Service staff must see at a glance which modules of a server may be pulled while it runs, and every fan module therefore carries a coloured mark on its outer face. The black PC-ABS housing offers a round-ended recess 60.1 long, 2.5 wide and 0.6 deep, with a dimple 2.3 across and a further 0.7 deep at the middle of its floor; up to 3 mm is free above the face. The mark has to survive handling and warm air for the life of the machine, and 160,000 are needed a year, eight for each server.

A printed stripe would wear under fingers, so the mark is a solid strip moulded in orange. I choose PC-ABS V0, the same plastic as the housing, because the two can then be welded by ultrasound with no adhesive.

The strip is 60 x 2.4 with round ends, which leaves 0.05 a side in the recess and lets it drop in either way round. It is 1.4 thick: 0.6 sits in the recess and 0.8 stands proud, where it can be seen from the side and felt.

A pin gate at the middle of the underside keeps the visible face clean. Its small vestige falls into the dimple, so the strip still lies flat on the floor of the recess.

A flat underside on the flat floor below it would give a weak and uneven weld, because nothing melts first. The underside therefore has a pointed ridge 0.3 high and 0.6 wide at its root along the middle line, in two lengths of 25 that begin 3 to each side of the gate; it melts away as the strip sinks home. Its section of 0.09 mm², spread over the strip's width of 2.4, leaves a film less than 0.04 thick.

CAD program (OpenSCAD, mm):

```openscad
// Fan marker.

$fn = 96;

MARKER = [3.5, 60, 2.4];  // recess's middle from the housing's air inlet side (not used here), length, width
RIDGE = [0.6, 0.3, 25, 3];  // width at the root, height, length of each part, its start from the gate
THICKNESS = 1.4;
TOP = 0.6;  // y of the strip's face that carries the ridge
eps = 0.01;

module strip() {
    rotate([90, 0, 0])
        linear_extrude(THICKNESS)
            hull()
                for (y = [-1, 1] * (MARKER[1] - MARKER[2]) / 2)
                    translate([0, y])
                        circle(d = MARKER[2]);
}

// The root reaches eps into the strip.
module ridge() {
    linear_extrude(RIDGE[2])
        polygon([
            [-RIDGE[0] / 2, -eps],
            [RIDGE[0] / 2, -eps],
            [RIDGE[0] / 2, 0],
            [0, RIDGE[1]],
            [-RIDGE[0] / 2, 0]
        ]);
}

translate([0, TOP, 0])
    union() {
        strip();
        for (z = [RIDGE[3], -RIDGE[3] - RIDGE[2]])  // the ridge under the strip melts first in the weld
            translate([0, 0, z])
                ridge();
    }
```
